- Aft bearing of a small boat's propeller shaft, at the water's edge of a grease-filled tube.
- Shaft journal: 5.95 mm, up to 5,500 rpm, both ways. Thrust is taken elsewhere.
- Seat: 8 mm reamed bore, 13 mm deep, in a brass tube of 10 mm outside diameter.
- Aft of the tube's end, a hub on the shaft begins after 3 mm; the two mustn't touch.
- Side force about 5 N.
- Fresh grease is pressed in from the far end now and then. It must reach the journal and drive old grease, air and water out here.
- Yearly need: 80.

Speed is high for so small a bearing, but the load is low. Over a 6 × 12 mm bore, 5 N is 0.07 MPa, at 1.7 m/s. Greased phosphor bronze carries that easily and bears water.

It is turned from bar. The body is 8.03 mm, a 0.03 mm press in its seat. The bore is reamed to 6 mm in the same chucking, so that it runs true with the outside, and leaves 0.05 mm on the journal before pressing.

A flange of 9.8 × 1.5 mm stops it against the tube's end, within the tube's outline, and leaves 1.5 mm to the hub.

A plain bore would hold the grease back. One groove, 2 mm wide and 0.3 mm deep, is broached through the full length, flange included. It feeds the journal and lets the surplus out.

The model, in OpenSCAD:

```openscad
// Bush, drawn on end: z = 0 is the tube's end, and the flange below it faces aft. Its groove, at +X, is fitted on top, where the shaft doesn't bear; it greases the journal and lets the surplus out.

$fn = 96;

EASE = 0.3;
BUSH_BORE = 6;
BUSH_D = 8;
BUSH_L = 12;
BUSH_FLANGE_T = 1.5;
BUSH_GROOVE = [2, 3.3];
PRESS = 0.03;
TUBE_D = 10;

// Half the section, with the circles on both ends eased.
module bush_profile() {
    bore_r = BUSH_BORE / 2;
    body_r = (BUSH_D + PRESS) / 2;
    flange_r = TUBE_D / 2 - 0.1;

    polygon([
        [bore_r, EASE - BUSH_FLANGE_T],
        [bore_r + EASE, -BUSH_FLANGE_T],
        [flange_r - EASE, -BUSH_FLANGE_T],
        [flange_r, EASE - BUSH_FLANGE_T],
        [flange_r, 0],
        [body_r, 0],
        [body_r, BUSH_L - EASE],
        [body_r - EASE, BUSH_L],
        [bore_r + EASE, BUSH_L],
        [bore_r, BUSH_L - EASE]
    ]);
}

module bush() {
    difference() {
        rotate_extrude() bush_profile();
        translate([0, -BUSH_GROOVE[0] / 2, -2 * BUSH_L])
            cube([BUSH_GROOVE[1], BUSH_GROOVE[0], 4 * BUSH_L]);
    }
}

bush();
```
